- Holds a plate at a chosen height on a rack post. Users take it off and move it by hand, often with wet gloves.
- Post: 10 mm in diameter, with grooves 7.5 in diameter and 2 wide.
- The plates have 10.4 holes round the post and rest on the clip's flat face, or are held down by it.
- Nearest test tube: up to 16 mm in diameter, in a 16.5 hole centred 16.25 from the post's axis. The clip may end up turned to any angle and must not touch it.
- Load: three clips share a rack of up to 8 N when it is lifted.
- Pull-off force: about 5 N.
- Occasional splashes of methanol, acetonitrile, ethanol and water.
- 4,500 a year.

A part that is sprung open again and again wants acetal, and 4,500 a year carries a simple mould with one parting.

It is a C, 14 mm across and 1.6 mm thick, so it drops into the 2 mm groove and gives a 1.8 mm ledge beyond the plate's hole. The 7.46 mm bore grips the groove lightly. The mouth is 6.9 mm, so each side opens 0.3 mm on the way past, and it flares outward to find the post.

Two reliefs thin the arms to 2.2 mm. Taken as straight beams 8 mm long, they strain by about 1.5 × 2.2 × 0.3 / 8² = 1.5%, which acetal takes repeatedly.

The finger tab stands upright instead of sticking out. Its farthest corner is 7.6 mm from the post's axis, and the largest tube starts at 8.25 mm. But the tube can stand 0.25 mm off centre in its hole, and the plate 0.2 mm off centre on the posts, which brings the tube in to 7.8 mm. The tab still clears it at any angle, by almost 0.2 mm. That is why `TAB_AT` is 6.4 mm: at 6.7 mm the corner would lie at 7.9 mm, clear a centred tube, but overlap by 0.1 mm one that stands the full 0.45 mm off centre. On its inner side the tab keeps 0.6 mm from the post.

The part in OpenSCAD (millimetres):

```openscad
// Clip. C-clip with a flared mouth and a finger tab

$fn = 96;
eps = 0.01;

CLIP_D = 14;
CLIP_T = 1.6;
CLIP_BORE = 7.46;
CLIP_MOUTH = 6.9;
CLIP_ARM = 2.2;
// the clip's tab stands upright, clear of 16 mm tubes at any angle, even off centre
TAB_W = 5;
TAB_H = 5;
TAB_AT = 6.4;
TAB_TAPER = 1;

function arc(r, start, angle, n) =
    [for (i = [0:n]) r * [cos(start + angle * i / n), sin(start + angle * i / n)]];

// Part of a ring.
module sector(inner_d, outer_d, start, angle) {
    n = ceil($fn * angle / 360);
    polygon(concat(
        arc(inner_d / 2, start, angle, n),
        arc(outer_d / 2, start + angle, -angle, n)
    ));
}

module mouth() {
    jaw = [
        [CLIP_MOUTH / 2, 0],
        [CLIP_MOUTH / 2, -2.5],
        [CLIP_MOUTH / 2 + 1.6, -CLIP_D / 2],
        [CLIP_MOUTH / 2 + 1.6, -CLIP_D / 2 - eps]
    ];
    polygon(concat(
        [for (p = jaw) [-p[0], p[1]]],
        [for (i = [len(jaw) - 1:-1:0]) jaw[i]]
    ));
}

module tab() {
    inset = 2 * TAB_H * tan(TAB_TAPER);
    translate([0, TAB_AT, 0])
        linear_extrude(height = TAB_H, scale = [1 - inset / TAB_W, 1 - inset / CLIP_T])
            square([TAB_W, CLIP_T], center = true);
}

union() {
    linear_extrude(height = CLIP_T)
        difference() {
            circle(d = CLIP_D);
            circle(d = CLIP_BORE);
            for (start = [-15, 115])  // reliefs leave three prongs and two spring arms
                sector(CLIP_BORE - 1, CLIP_D - 2 * CLIP_ARM, start, 80);
            mouth();
        }
    tab();
}
```
